This part closes the top of a mower's cutting-motor case and hangs the case on its suspension links. Quantity: 900 a year.

Take the case's top face and vertical axis as datum. The case is 75 mm across there. It has four M4 holes on a 68 mm circle, at 45° to the direction of travel, and an O-ring recess 59.6 mm across. A cable gland, M12, goes through on the axis.

The links lie left and right, and hang up to 37° below level. Their pivots are on the axis line, 16 and 60 mm below the datum, and their bushes' inner faces are 91.3 mm apart. Pins are 5.94 mm. The lower left pivot is a shouldered stud with an M4 end instead, because a spring pulls on it with 33 N, 58 mm from the axis.

If the head meets a stump, count on 245 N rearward, 88 mm below the datum. Water must stay out of the case.

One folded piece can be both lid and hanger, which saves a joint in the load path. It is 3.04 mm 5052 aluminium, laser-cut, with two legs bent down. The flat top, 80 mm long, covers the case and presses on the O-ring inside the screw circle.

Outside, the legs measure 90.1 mm, which leaves 0.6 mm of play to the bushes on each side. Three pivot holes are 6.2 mm for plain pins. The lower left one is 4.2 mm, so a nut can draw the stud's shoulder against the leg and the leg takes the spring's offset pull.

The stump load puts about 245 × 72/44 = 400 N, taken level, on the lower pivots, or 500 N along links that hang at 37°. At 250 N a leg, even the stud's M4 end bears on the sheet with only 250/(4 × 3.04) = 21 MPa. The legs can therefore taper, to 22 mm at the bottom, and stay wide at the bend.

The part in CadQuery (millimetres):

```python
"""Head yoke. The case's lid, whose legs carry the links. The origin is on the case's axis, 88 mm below its top face; x points forward, y left, z up."""

import cadquery as cq

THICK = 3.04
BEND_R = {THICK: 4}
CLEAR = {3: 3.4, 4: 4.5, 5: 5.5, 6: 6.6, 8: 9, 12: 12.5}
GLAND_HOLE = 12.2
CASE_TOP = 88
YOKE_PCD = 68
YOKE_Y, YOKE_X, PIVOT_ZS, PIN_HOLE = 42, 40, (28, 72), 6.2
YOKE_TOP = CASE_TOP + THICK
SPRING_PIN_HOLE = 4.2

side, low = YOKE_Y + THICK, PIVOT_ZS[0] - 10


def bent_block(half_width, top, radius):
    """A block across the yoke's full length, its two upper long edges rounded."""
    return (
        cq.Workplane("XY", origin=(0, 0, low))
        .box(2 * YOKE_X, 2 * half_width, top - low, centered=(True, True, False))
        .edges("|X and >Z")
        .fillet(radius)
    )


yoke = bent_block(side, YOKE_TOP, BEND_R[THICK] + THICK).cut(bent_block(YOKE_Y, CASE_TOP, BEND_R[THICK]))

for way in (-1, 1):
    yoke = yoke.cut(
        cq.Workplane("XZ")
        .polyline([(way * YOKE_X, PIVOT_ZS[1] + 3), (way * 11, low), (way * YOKE_X, low)])
        .close()
        .extrude(side + 1, both=True)
    )

yoke = yoke.cut(cq.Workplane("XZ").center(0, PIVOT_ZS[1]).circle(PIN_HOLE / 2).extrude(side + 1, both=True))
for way, hole in ((1, PIN_HOLE), (-1, SPRING_PIN_HOLE)):
    yoke = yoke.cut(cq.Workplane("XZ").center(0, PIVOT_ZS[0]).circle(hole / 2).extrude(way * (side + 1)))

yoke = yoke.cut(cq.Workplane("XY").polarArray(YOKE_PCD / 2, 45, 360, 4).circle(CLEAR[4] / 2).extrude(YOKE_TOP + 1))
yoke = yoke.cut(cq.Workplane("XY").circle(GLAND_HOLE / 2).extrude(YOKE_TOP + 1))

result = yoke
```
